A lever arm on a gym machine comes to rest on a rubber pad. We need the leg that holds the pad up, two per machine, 400 a year.

Datum: the arm's axle. X runs along the resting arm, Y square to it and upward. The leg's middle plane is the arm's.

The pad's carrier plate, 54 mm along X by 46 mm, is centred at X 95 with its underside at Y -70. The leg stands on a flat base plate. In the leg's plane that surface passes through X 90, Y -121 and rises 15.5° towards +X; the leg leans 18° sideways from upright on it.

The resting arm presses 4.2 kN down through the pad. At the top of the swing, a 16 mm pin fixed to the leg's inner side at X 90, Y -78 is pushed with 3.3 kN along X and 1.9 kN up, 31 mm from the leg's middle plane. Indoors, painted surroundings.

Resting load is easy: 4.2 kN on 44 x 12 mm is 8 MPa. The pin sets the thickness, because it pulls well to one side. Its upward push bends the 12 mm plate sideways (56 MPa), its forward push bends it in its own plane (35 MPa) and twists it (58 MPa). Together that is about 140 MPa, within S235.

The leg runs from X 68 to X 112. It is flush with the rear of the carrier plate, and the pin sits in the middle of its width.

It is a laser-cut four-sided plate with no holes. Its foot is cut at 15.5° to follow the base plate. The edge stays square to the plate, so with the 18° lean the leg stands on one edge and leaves a vee for the weld, and no bevelling is needed. The part is tumbled, welded in and powder-coated with the frame.

The model, in CadQuery:

```python
"""Stop leg. X runs along the resting arm from its pivot. Z 0 is one face of the plate, and the arm's middle plane lies at Z 6. The leg leans on one edge of its foot, which leaves a vee for the weld."""

from math import cos, radians, sin
import cadquery as cq

CROSS = (120, 40, 5, 20)  # tube under the base plate: width, height, wall, corner radius
ARM = (100, 40, 3, 20)
THIN_PLATE = 5
THICK_PLATE = 10
SHOE_WALL = 4
COLUMN_L = 1148
COLUMN_Z = SHOE_WALL + 2  # height of the column's lower end above the floor
CROSS_Z = COLUMN_Z + COLUMN_L + CROSS[1] / 2
FORK_Z = CROSS_Z + CROSS[1] / 2 + THICK_PLATE
PIVOT = (207, -18, 1338)
SPLAY, TILT, DROOP = 18, 18, 15.5
LINK_T = 12
STOP_AT = 95
STOP_LEG_W = 44
STOP_L = 54
BUMPER_T = 10
STOP_REAR = STOP_AT - STOP_L / 2
AXIS = cq.Vector(cos(radians(SPLAY)) * cos(radians(TILT)), sin(radians(SPLAY)) * cos(radians(TILT)), sin(radians(TILT)))
AHEAD = cq.Vector(sin(radians(SPLAY)), -cos(radians(SPLAY)), 0)
LINK_UP = AHEAD.cross(AXIS)
ALONG = AHEAD * cos(radians(DROOP)) - LINK_UP * sin(radians(DROOP))
ARM_UP = ALONG.cross(AXIS)
STOP_DROP = ARM[0] / 2 + BUMPER_T + 2 * THIN_PLATE


def foot(x):
    return x, (FORK_Z - PIVOT[2] + LINK_T / 2 * AXIS.z - x * ALONG.z) / ARM_UP.z


rear, front = STOP_REAR, STOP_REAR + STOP_LEG_W

result = (
    cq.Workplane("XY")
    .polyline([foot(rear), foot(front), (front, -STOP_DROP), (rear, -STOP_DROP)])
    .close()
    .extrude(LINK_T)
)
```
